- Central housing of a 50 kg sewer crawler; 12 a year.
- Datum: middle of the axle plane, x across, y rearward, z up.
- On each side, module 1.5 gears 10 wide, inner faces at x = ±57.5: 40, 52, 52, 52, 20, 52 and 40 teeth at y = −201, −132, −54, 24, 78, 132, 201. The 52s turn on 12 mm pins. The 20's shaft runs inward through a 24 × 6 bearing. The 40s hang from side covers that seat at x = ±70.
- Two drive units and their boards fill x ±47, y −166 to 164, from z = −28 up, and go in from above.
- Each drive unit bears on a wall at x = ±47. From the gears' side it is held by four M4 screws at y −23 and −4, z ±20, and two 6 mm dowels at y −13.5, z ±19.
- At z = −36 stand the boards' M3 pillars, at x ±37, y 119 and 159, and the foot of a guard over the bevel gears, with M3 screws at x ±20, y 113.
- The axles of the 40s end at x = ±54.5, each with a circlip inside its gear.
- End pieces 85 across seat at y = ±217: 50 mm spigot, six M6 on 72.
- The carrier bolts down at z = 48: M8 at x ±28, y ±196.
- Nothing below z = −62.
- 4 m of water outside, 0.2 bar of gas inside.

The gear seats on both sides must stay in line with each other and with the motors, so I mill one piece from a 6061 billet. The largest gears are 81 mm over their tips. With 1.5 mm of room all round and a 6 mm rim, the body becomes 96 mm high with round ends.

Each gear case is 15 mm deep, which leaves 2.5 mm on either side of the gears. The motor bay is 94 × 340 mm and open at the top. Between bay and case stands an 8 mm wall, which takes the pins in seats 6 mm deep and the pinion's bearing, with a 19 mm hole for its shaft.

The floor is 12 mm under the boards, for blind M3 threads, and 5 mm ahead of them to save weight. At 4 m of water those 5 mm see about 0.5 × 0.04 × (94/5)² = 7 MPa. O-ring grooves run round the bay and both cases, inside the cover screws, so no screw hole needs a seal.

The part in build123d (millimetres):

```python
"""Body."""

from functools import cache
from build123d import *

PITCH = {2: 0.4, 2.5: 0.45, 3: 0.5, 4: 0.7, 5: 0.8, 6: 1, 8: 1.25}
CLEAR = {2.5: 2.9, 3: 3.4, 4: 4.5, 5: 5.5, 6: 6.6, 8: 9}
GROOVE = {1: (1.5, 0.75), 1.5: (2.2, 1.15), 2: (2.7, 1.5), 3: (4.2, 2.3)}  # O-ring groove by cord: width, depth
LEAD_IN = 0.4
MODULE = 1.5
AXLE_TEETH, IDLER_TEETH, PINION_TEETH = 40, 52, 20
ROW = [AXLE_TEETH, IDLER_TEETH, IDLER_TEETH, IDLER_TEETH, PINION_TEETH, IDLER_TEETH, AXLE_TEETH]  # front to rear
WHEELBASE = sum(MODULE * (a + b) / 2 for a, b in zip(ROW, ROW[1:]))
AXLE_Y = WHEELBASE / 2
ROW_Y = [-AXLE_Y + sum(MODULE * (a + b) / 2 for a, b in zip(ROW[:k], ROW[1:])) for k in range(len(ROW))]
IDLER_Y = [y for y, teeth in zip(ROW_Y, ROW) if teeth == IDLER_TEETH]
PINION_Y = ROW_Y[ROW.index(PINION_TEETH)]
PIN_D = 12
PIN_DEPTH = 6
PINION_BEARING = (12, 24, 6)
PINION_RELIEF = 19
BODY_X, BODY_H = 70, 96
BAY_W, BAY_L, BAY_R, BAY_DEPTH = 94, 340, 14, 84  # motor bay
CASE_X, CASE_ROOM, CASE_CHANNEL = 55, 1.5, 50  # gear cases
CASE_CORD, CASE_LAND, CASE_RING_R = 2, 1.5, 16  # O-ring round each gear case, inside the screws; the cover seats metal to metal
CLIP_ROOM_D, CLIP_ROOM_DEPTH = 56, 8
SUMP_L, SUMP_DEPTH = 270, 7  # the floor is thinner ahead of the boards
COVER_SCREWS = [(y, z) for y in (-172, -97, -15, PINION_Y, 172) for z in (-40, 40)] + [(-AXLE_Y - 41, 0), (AXLE_Y + 41, 0)]
COUNTERBORE_D = 8
COUNTERBORE_DEPTH = 4.5
LID_SCREW_X = 57
LID_PITCH = 90
LID_CORD, LID_LAND = 3, 1.5  # O-ring in the body's rim, inside the screws; the lid seats metal to metal
LID_SCREWS = [(s * LID_SCREW_X, k * LID_PITCH) for s in (-1, 1) for k in range(-2, 3)] + [(0, s * 2 * LID_PITCH) for s in (-1, 1)]
NOSE_Y = 217
NOSE_PCD = 72
NOSE_SCREWS = 6
NOSE_SEAT_D = 86
NOSE_PILOT_D = 50
MOUNT_SCREW_X = 28
MOUNT_SCREW_Y = 196
APEX_Z = 107
MOTOR_Y = PINION_Y - APEX_Z
BLOCK_SCREWS = [(along, up) for along in (6, 25) for up in (-20, 20)]
BLOCK_DOWEL, BLOCK_DOWELS = (6, 16), [(15.5, up) for up in (-19, 19)]
DRIVE_BOARD_Y = 139
DRIVE_BOARD_SCREWS = (74, 40)
GUARD_T = 2
GUARD_ROOM = 27
GUARD_FOOT = (56, 12, 3)
GUARD_SCREW_X = 20
GUARD_FLOOR, GUARD_TOP = BODY_H / 2 - BAY_DEPTH, GUARD_ROOM + GUARD_T
GUARD_SCREWS = [(s * GUARD_SCREW_X, GUARD_TOP + GUARD_FOOT[1] / 2) for s in (-1, 1)]
UP, DOWN = (Align.CENTER, Align.CENTER, Align.MIN), (Align.CENTER, Align.CENTER, Align.MAX)
X, Y, Z = Vector(1, 0, 0), Vector(0, 1, 0), Vector(0, 0, 1)


def at(x, y, z, axis=Z, across=None):
    """A place whose own z points along axis."""
    return Location(Plane((x, y, z), x_dir=across or (Y if abs(axis.X) > 0.9 else X), z_dir=axis))


def corners(w, l):
    return [(a * w / 2, b * l / 2) for a in (-1, 1) for b in (-1, 1)]


def bore(d, depth):
    Cylinder(d / 2, depth, align=DOWN, mode=Mode.SUBTRACT)


def seat_bore(d, depth):
    """A bore with a lead-in."""
    bore(d, depth)
    Cone(d / 2, d / 2 + LEAD_IN, LEAD_IN, align=DOWN, mode=Mode.SUBTRACT)


def tapped(d, depth, pitch=None):
    """A blind thread, drilled two pitches deeper."""
    pitch = pitch or PITCH[d]
    bore(d, depth)
    bore(d - pitch, depth + 2 * pitch)


def gear_case():
    """The room of one gear train, seen along the axles."""
    with BuildSketch() as room:
        Rectangle(WHEELBASE, CASE_CHANNEL)
        for y, teeth in zip(ROW_Y, ROW):
            with Locations((y, 0)):
                Circle(MODULE * (teeth / 2 + 1) + CASE_ROOM)
    return room.sketch


def case_ring_line(aside=0):
    """What the middle line of a gear cover's O-ring encloses, or a line so far outside it."""
    out = CASE_LAND + GROOVE[CASE_CORD][0] / 2 + aside
    with BuildSketch() as area:
        with Locations((PINION_Y, 0)):  # it runs straight past the pinion
            Rectangle(MODULE * (PINION_TEETH + IDLER_TEETH), CASE_CHANNEL + 2 * out)
        for y, teeth in zip(ROW_Y, ROW):
            with Locations((y, 0)):
                Circle(MODULE * (teeth / 2 + 1) + CASE_ROOM + out)
        fillet([v for v in area.vertices() if abs(v.Y) > 1], CASE_RING_R - aside)
    return area.sketch


def lid_ring_line(aside=0):
    """What the middle line of the lid's O-ring encloses, or a line so far outside it."""
    out = LID_LAND + GROOVE[LID_CORD][0] / 2 + aside
    with BuildSketch() as area:
        RectangleRounded(BAY_W + 2 * out, BAY_L + 2 * out, BAY_R + out)
    return area.sketch


@cache
def make_body():
    top, (width, depth), (case_width, case_depth) = BODY_H / 2, GROOVE[LID_CORD], GROOVE[CASE_CORD]
    with BuildPart() as body:
        with BuildSketch(Plane.YZ):
            SlotCenterToCenter(WHEELBASE, BODY_H)
        extrude(amount=BODY_X, both=True)
        with BuildSketch(Plane.XY.offset(top)):
            RectangleRounded(BAY_W, BAY_L, BAY_R)
        extrude(amount=-BAY_DEPTH, mode=Mode.SUBTRACT)
        with BuildSketch(Plane.XY.offset(top - BAY_DEPTH)):
            with Locations((0, (SUMP_L - BAY_L) / 2)):
                RectangleRounded(BAY_W, SUMP_L, BAY_R)
        extrude(amount=-SUMP_DEPTH, mode=Mode.SUBTRACT)
        with BuildSketch(Plane.XY.offset(top)):
            add(lid_ring_line(width / 2))
            add(lid_ring_line(-width / 2), mode=Mode.SUBTRACT)
        extrude(amount=-depth, mode=Mode.SUBTRACT)
        for s in (1, -1):
            with BuildSketch(Plane(at(s * CASE_X, 0, 0, s * X))):
                add(gear_case())
            extrude(amount=BODY_X - CASE_X, mode=Mode.SUBTRACT)
            with BuildSketch(Plane(at(s * BODY_X, 0, 0, s * X))):
                add(case_ring_line(case_width / 2))
                add(case_ring_line(-case_width / 2), mode=Mode.SUBTRACT)
            extrude(amount=-case_depth, mode=Mode.SUBTRACT)
            with Locations(at(s * CASE_X, PINION_Y, 0, s * X)):
                seat_bore(PINION_BEARING[1], PINION_BEARING[2])
                bore(PINION_RELIEF, CASE_X - BAY_W / 2)
            with Locations(*[at(s * CASE_X, y, 0, s * X) for y in IDLER_Y]):
                seat_bore(PIN_D, PIN_DEPTH)
            with Locations(*[at(s * CASE_X, y, 0, s * X) for y in (-AXLE_Y, AXLE_Y)]):
                bore(CLIP_ROOM_D, CLIP_ROOM_DEPTH)
            with Locations(*[at(s * CASE_X, MOTOR_Y + along, up, s * X) for along, up in BLOCK_SCREWS]):
                bore(COUNTERBORE_D, COUNTERBORE_DEPTH)
                bore(CLEAR[4], CASE_X - BAY_W / 2)
            with Locations(*[at(s * CASE_X, MOTOR_Y + along, up, s * X) for along, up in BLOCK_DOWELS]):
                seat_bore(BLOCK_DOWEL[0], CASE_X - BAY_W / 2)
            with Locations(*[at(s * BODY_X, y, z, s * X) for y, z in COVER_SCREWS]):
                tapped(4, 10)
            with Locations(at(0, s * NOSE_Y, 0, s * Y)):  # seat of the nose or the rear plate
                Cylinder(NOSE_SEAT_D / 2, top, align=UP, mode=Mode.SUBTRACT)
                seat_bore(NOSE_PILOT_D, NOSE_Y - BAY_L / 2 + 1)
                with PolarLocations(NOSE_PCD / 2, NOSE_SCREWS, 30):
                    tapped(6, 14)
        with Locations(*[(x, y, top) for x, y in LID_SCREWS]):
            tapped(4, 9)
        with Locations(*[(x, y, top) for x, y in corners(2 * MOUNT_SCREW_X, 2 * MOUNT_SCREW_Y)]):
            tapped(8, 16)
        with Locations(*[(x, DRIVE_BOARD_Y + y, top - BAY_DEPTH) for x, y in corners(*DRIVE_BOARD_SCREWS)]):
            tapped(3, 7)
        with Locations(*[(x, PINION_Y + y, GUARD_FLOOR) for x, y in GUARD_SCREWS]):
            tapped(3, 7)
    return body.part


result = make_body()
```
